A machine's cabinet has unlocked doors in front and mains equipment behind. This wall separates the two. Heights count from the ground, x from the middle.

- It stands on a steel floor at 124 mm and against two 40 mm uprights at x = ±455, and is welded to both.
- Side skins: x = ±688.5. Above: decks, 3 mm thick, at 730 beyond x = ±512, and stone at 740 within x = ±500, levelled on M16 jacks of 2 mm pitch.
- Beams that run through it: 60 x 60 mm at x = ±465, heights 630 to 690; and 60 x 60 mm in both top corners, heights 670 to 730.
- An air-supply recess fills the left side beyond x = -583.5, up to 481.5.
- Cables pass in two grommets for 60 mm holes, at x = ±535, height 380.
- Two rear fans draw air through it, each with a grille of 5,800 mm².
- A 12 mm test finger must not pass.
- 200 a year.

Everything here follows from a finger that must stop and air that must not. A flat 1.5 mm DC01 sheet is enough, since the floor and uprights hold it. The laser cuts all its notches in one pass.

Round the recess, skins and beams I leave 3 mm, which lets beams and skins be fitted after the sheet and is far too narrow for a finger. The top edge is at 729 mm under the decks, 1 mm below them, and rises to 736 mm between x = ±487, 4 mm under the stone. A straight edge at 729 mm would leave 11 mm there. That stops the 12 mm finger by 1 mm, which half a turn of the stone's jacks takes away.

Between stone and decks the space is 12 mm wide and open upwards, and no edge of this sheet shuts it: from the stone's lower edge to a deck's upper edge it is √(12² + 7²) = 13.9 mm, and there the finger passes over the wall. So I ask the decks' designer for a tab on each deck that reaches under the stone to x = ±490, from 100 mm in front of the wall to 40 mm behind it. My raised edge ends 3 mm short of the tabs. That leaves 7 mm between tab and stone, and it has to be tested. Without the tabs the wall doesn't keep the finger out. The jacks must stay within two turns either way: 4 mm down, the stone sits on the wall; 4 mm up, it is 11 mm above the tabs.

The air gets 30 slots on each side, 90 x 6 mm, in an upper and a lower group. Together they open about 16,000 mm² a side, 2.7 times a fan's grille, so the wall doesn't throttle it. The two cable holes are wider than a finger, and their grommets have to be closed round the leads when the machine is wired.

The part in CadQuery (millimetres):

```python
"""Partition. Shuts the mains compartment off from the doors. Its back is y = 0."""

import cadquery as cq

SIDES = (-1, 1)


def both(half, middle=0):
    return (middle - half, middle + half)


HALF = 690
CORNER = 8
SKIRT_Z = 82
SHEET = 1.5
GAP = 1
IN_X = HALF - SHEET
RECESS_Z, RECESS_HIGH, RECESS_DEEP = 303, 354, 105
FAN_SLOT, FAN_PITCH = 6, 10
FRAME_TOP = 730
BEAM_HIGH = 100
BEARER_WIDTH, BEARER_HIGH, BEARER_X = 60, 60, 465
RAIL_HIGH = 40
BEAM_LOW = FRAME_TOP - BEAM_HIGH
FLOOR_THICK = 2
FLOOR_TOP = SKIRT_Z + RAIL_HIGH + FLOOR_THICK
DECK_HOLE = 60

# Partition
gap = 3
BUSH_X, BUSH_Z = 535, 380
VENT_X, VENT_Z = 620, 580
LOWER_VENT_X, LOWER_VENT_Z = 525, 230
VENT = 90
CREST_X, CREST_Z = 487, 736


def patch(xs, zs):
    return (
        cq.Workplane("XZ")
        .center(sum(xs) / 2, sum(zs) / 2)
        .rect(abs(xs[1] - xs[0]), abs(zs[1] - zs[0]))
        .extrude(SHEET)
    )


def vents(x, z, rows):
    return (
        cq.Workplane("XZ", origin=(0, 0, z))
        .rarray(2 * x, FAN_PITCH, 2, rows)
        .slot2D(VENT, FAN_SLOT)
        .extrude(SHEET)
    )


wall = patch(both(IN_X - gap), (FLOOR_TOP, FRAME_TOP - GAP))
wall = wall.union(patch(both(CREST_X), (FLOOR_TOP, CREST_Z)))  # higher under the stone, between the tabs of the decks
wall = wall.cut(patch((-HALF, RECESS_DEEP - IN_X + gap), (0, RECESS_Z + RECESS_HIGH / 2 + SHEET + gap)))

for side in SIDES:
    bearer = patch(
        both(BEARER_WIDTH / 2 + gap, side * BEARER_X),
        (BEAM_LOW - gap, BEAM_LOW + BEARER_HIGH + gap),
    )
    wall = wall.cut(bearer.edges("|Y").fillet(CORNER))
    wall = wall.cut(
        patch((side * (IN_X - BEARER_WIDTH - gap), side * HALF), (FRAME_TOP - BEARER_HIGH - gap, FRAME_TOP))
    )

wall = wall.cut(vents(VENT_X, VENT_Z, 13)).cut(vents(LOWER_VENT_X, LOWER_VENT_Z, 17))

bushes = (
    cq.Workplane("XZ")
    .pushPoints([(x, BUSH_Z) for x in both(BUSH_X)])
    .circle(DECK_HOLE / 2)
    .extrude(SHEET)
)
result = wall.cut(bushes)
```
